A snap mechanism stands in a trough between two rows of live terminals, and this cover closes it off from the front. Depths count from the deck, x outward from the middle of the 71 wide pole block.
- Rest on the terminal faces at depth 45, on both sides of the 41 wide trough.
- Pass a panel window 45 high.
- Clear the mechanism, which is 39.1 high and reaches depth 70.7.
- Fit between the centre housing, at x -35.7, and a 2 mm end plate, welded on at x 32.7.
- At the inner end, clear a lever hub with a sleeve of 10.4, on an axis at depth 45.
- Stop a second 10.4 sleeve, ending at x -0.25, from creeping along its 4 mm square shaft.
- The trough's walls lean 0.5° inward toward its floor, and have grooves 0.67 deep with a ledge at depth 37, 12 long from each end of the block.
- Fitted without tools, levered off with a screwdriver.
- Flame-retardant, IP20; 40,000 a year.

Polycarbonate insulates, and it stands the bending of snap hooks better than a glass-filled plastic. The cover is moulded with walls of about 2 and leaves 0.3 in front of the mechanism. It is 44.5 high at its foot, so it rests on both terminal faces and still passes the panel window.

Four hooks grow out of the side walls and reach 11 beyond the rim. Each gives way by 0.57 at its barb. If only the hook bent, the strain would be 3 × 1.75 × 0.57/(2 × 8.35²) = 2.1%. But fitting stretches the hook's outer side, and a sharp corner where that side meets the rim could double the strain to over 4%, about the most that polycarbonate stands even once. So the rim is cut back by 0.5 outside each hook, a little wider than the hook and out through the wall, and the corner is rounded there with a radius of 0.5. That is 0.29 of the hook's thickness, and by the usual charts it raises the strain only about 1.4 times, to 3%. Without the cut, the radius would foul the edge of the terminal face, which is 0.13 from the hook. How many fittings the hooks stand has still to be tested. The barbs hold by a 60° ramp, not a square ledge, so that a screwdriver can lever the cover off. Their pull-off force has still to be measured.

A cross rib 1.2 thick stands 0.35 from the second sleeve and keeps it in place, while its edge clears the square shaft. The notch over the lever's hub has edges that lean 3°, so the mould's halves shut there without scraping. The outer end stays open for the welded plate.

The part in CadQuery (millimetres):

```python
"""Side cover."""

import cadquery as cq

DRAFT = 0.5
SHUT_DRAFT = 3  # edges of an opening along which core and cavity shut on each other
WALL = 2
BLEND, ROOT = 0.8, 0.5  # radii of a moulding's inside corners, and at the foot of its ribs and bosses
TIE_T = 0.6 * WALL
POLE_PITCH = 23
BLOCK_DEPTH = 45
WAIST_H = 41
SNAP_X = POLE_PITCH / 2  # middle of the snap mechanism
SNAP_Z = 45
SLEEVE_FLANGE_D = 10.4
NOSE_H, NOSE_DEPTH, NOSE_EDGE = 44, 73, 0.3
COVER_START, COVER_END = -35.6, 32.7
COVER_HOOK_X, HOOK_W, HOOK_T, BARB = 27, 6, 1.6, 0.6
COVER_CATCH_Z = 37
COVER_BARB_L = 3
COVER_INSIDE_Y, COVER_BARB_Y, COVER_BARB_RAMP = WAIST_H / 2 - 0.2, WAIST_H / 2 - 0.6, 0.35
COVER_NOTCH_W, COVER_NOTCH_TOP = SLEEVE_FLANGE_D + 1.4, SNAP_Z + SLEEVE_FLANGE_D / 2 + 0.5  # over the lever's hub and its sleeve
KEEPER_X, KEEPER_Z = 12.7, SNAP_Z + 3.2  # rib that keeps the second sleeve in place


def pad(x, width, height, start, end, draft=DRAFT):
    """A rectangle centred on x, extruded along Z."""
    return cq.Workplane("XY", origin=(x, 0, start)).rect(width, height).extrude(end - start, taper=draft)


def pocket(x, width, height, start, end, radius=BLEND):
    """A moulded hollow, with round corners."""
    return pad(x, width, height, start, end).edges("not <Z").fillet(radius)


def cover_notch():
    return pad(COVER_START, 4 * WALL, COVER_NOTCH_W, BLOCK_DEPTH, COVER_NOTCH_TOP, SHUT_DRAFT).edges(">Z").fillet(BLEND)


length, keeper = COVER_END - COVER_START, SNAP_X - KEEPER_X
outer, tip = COVER_INSIDE_Y, COVER_CATCH_Z - COVER_BARB_L
ceiling = NOSE_DEPTH - WALL

cover = pad(COVER_END, 2 * length, NOSE_H + 0.5, BLOCK_DEPTH, NOSE_DEPTH).edges(">Z").fillet(NOSE_EDGE)
for left, right in ((COVER_START + WALL, keeper - TIE_T / 2), (keeper + TIE_T / 2, COVER_END + WALL)):  # hollow on both sides of the sleeve's keeper
    cover = cover.cut(pocket((left + right) / 2, right - left, 2 * outer, BLOCK_DEPTH, ceiling))
cover = cover.cut(pad(keeper, 3 * WALL, 2 * outer, BLOCK_DEPTH, KEEPER_Z))
cover = cover.cut(
    cq.Workplane("XY", origin=(COVER_END, 0, 0)).box(2 * length, 2 * NOSE_H, 2 * NOSE_DEPTH, centered=(False, True, False))
)
cover = cover.cut(cover_notch())

# hooks, each with a flared foot on a plate that sinks into the cover's wall
hook_y = outer - HOOK_T / 2
hook_w, hook_t = HOOK_W + 0.6, HOOK_T + 0.6
foot = cq.Workplane("XY", origin=(0, hook_y, ceiling)).box(
    hook_w + 4 * ROOT, hook_t + 4 * ROOT, ROOT, centered=(True, True, False)
)
hook = (
    cq.Workplane(cq.Plane((0, hook_y, ceiling), (1, 0, 0), (0, 0, -1)))
    .rect(hook_w, hook_t)
    .extrude(ceiling - tip, taper=DRAFT)
    .union(foot)
    .edges(
        cq.selectors.BoxSelector(
            (-hook_w / 2 - ROOT, hook_y - hook_t / 2 - ROOT, ceiling - 0.1),
            (hook_w / 2 + ROOT, hook_y + hook_t / 2 + ROOT, ceiling + 0.1),
        )
    )
    .fillet(ROOT)
)

# The barbs hold by a ramp of 60 degrees, so that a screwdriver levers the cover off
barb_w = HOOK_W - 0.6
barb = (
    cq.Workplane("YZ", origin=(-barb_w / 2, 0, 0))
    .polyline([
        (COVER_BARB_Y, tip),
        (outer + BARB + 0.1, COVER_CATCH_Z - COVER_BARB_RAMP),
        (outer + 0.1, COVER_CATCH_Z),
        (COVER_BARB_Y, COVER_CATCH_Z),
    ])
    .close()
    .extrude(barb_w)
)
hook = hook.union(barb)

# The rim is cut back outside each hook, so that the side that fitting stretches leaves it in a radius
relief = (
    cq.Workplane("XY", origin=(0, outer + 0.07, BLOCK_DEPTH - ROOT))  # from the hook's outer side at the rim
    .box(hook_w, 2 * WALL, 2 * ROOT, centered=(True, False, False))
    .edges(">Z and <Y")
    .fillet(ROOT)
)
for x in (-COVER_HOOK_X, COVER_HOOK_X):
    cover = cover.cut(relief.translate((x, 0, 0))).cut(relief.mirror("XZ").translate((x, 0, 0)))
    cover = cover.union(hook.translate((x, 0, 0))).union(hook.mirror("XZ").translate((x, 0, 0)))

result = cover
```
